A cabinet's upright divider stands on the middle of its floor panel and brings down about 700 N, spread over 589 mm from front to rear. The panel should not carry that alone. Design the piece that takes the load to the two caster battens below.

Datum: centre of the case, underside of the base.
- Floor panel: underside at height 55 mm. Screw heads lie flush in it along the centre line.
- Battens: upper faces at height 18 mm, each from 151 to 301 mm from the centre, front and rear. Each is 18 mm thick and has a 4.5 mm screw hole 226 mm from the centre.
- Rails: inner faces 295 mm from the centre, front and rear.

1,000 a year, hidden in use.

The battens leave a 302 mm gap in the middle, so two short blocks would leave the floor unsupported just where the divider stands. One strip on edge bridges the gap.

In 15 mm birch plywood, 37 mm high, it fills the space between battens and floor exactly. The load is 1.2 N/mm, which gives 1.2 x 302² / 8 = 14 Nm between the battens and about 4 N/mm².

Its length is 589.4 mm, leaving 0.3 mm at each rail so that it drops in without trimming. Two pilot holes in the lower edge, 226 mm from the middle, take 4 x 40 screws from below the battens. It is a plain rectangle that the router cuts from spare sheet, and it is glued to the floor.

CAD program (CadQuery, mm):

```python
"""Bearer, its origin at the middle of its lower edge, 18 mm above the underside of the base."""

import cadquery as cq

DEPTH = 620
PLY = 15
BATTEN_T = 18
RAIL_H = 55
HOUSE, FIT = 6, 0.3  # how deep the battens sit in the rails, and the bearer's gap at each rail
BATTEN_W = 150
BATTEN_Y = DEPTH / 2 - PLY + HOUSE - BATTEN_W / 2
BEARER_L, BEARER_H = DEPTH - 2 * (PLY + FIT), RAIL_H - BATTEN_T
CASE_SCREW = (4, 40)
PILOT = {3: 2.1, 3.5: 2.5, 4: 2.8}


def pilot(body, screw, through, face, points):
    """Pilot holes for screws that first pass through so much of another piece."""
    return (
        body.faces(face)
        .workplane(origin=(0, 0, 0))
        .pushPoints(points)
        .hole(PILOT[screw[0]], screw[1] - through + 0.5)
    )


bearer = cq.Workplane("XY").box(PLY, BEARER_L, BEARER_H, centered=(True, True, False))
bearer = pilot(bearer, CASE_SCREW, BATTEN_T, "<Z", [(0, s * BATTEN_Y) for s in (-1, 1)])

result = bearer
```
